In an overhead crane, the idle strand of a toothed drive belt rests on plastic shoes inside a hollow rail. This part holds a shoe at its height under the rail's roof.

- Datum: the inner face of the rail's roof. The shoe's top face lies 59 mm below it.
- Each shoe hangs on two M8 screws, 70 mm apart across the rail, which pass down through the roof into threads in the acetal shoe. One part goes round each screw.
- The belt is 50 mm wide, runs midway between the screws and must not rub.
- The rail is 98 mm wide inside.
- The plastic thread limits the clamping force to about 1 kN.
- Dusty, unheated hall; no access once the rail is closed.
- 72 a year.

The part only has to keep a distance, so a sawn length of steel tube does it, 59 mm long with square, deburred ends. The bore of 9 mm slips over the M8 screw.

The outside diameter is the real choice. With the screws 70 mm apart, 12 mm tube leaves 58 mm between the two spacers, so the 50 mm belt has 4 mm on each side. A 20 mm tube would leave exactly 50 mm and rub.

The 1.5 mm wall gives 49 mm² of end face. At 1 kN that is 20 MPa on the acetal, which is why the screw must not be pulled tighter. Mild steel is ample, and zinc plating protects it where nobody can repaint.

The model, in CadQuery:

```python
"""Shoe spacer, upright along z. The origin is at half its length; the upper end, at z = 29.5, meets the inner face of the rail's roof."""

import math
import cadquery as cq

RAIL_H = 180
RAIL_T = 4
BELT_PITCH = 10
BELT_T = 2
BELT_TOOTH = 2.5
PULLEY_TEETH = 60
PULLEY_R = PULLEY_TEETH * BELT_PITCH / (2 * math.pi)
PULLEY_Z = 25
SHOE_SPACER = (12, 9)
SHOE_TOP = math.floor(PULLEY_Z + PULLEY_R - BELT_T / 2 - BELT_TOOTH + 0.1)  # the return strand's tooth tips


def round_tube(outside, inside, length):
    return (
        cq.Workplane("XY")
        .workplane(offset=-length / 2)
        .circle(outside / 2)
        .circle(inside / 2)
        .extrude(length)
    )


result = round_tube(*SHOE_SPACER, RAIL_H - RAIL_T - SHOE_TOP)
```
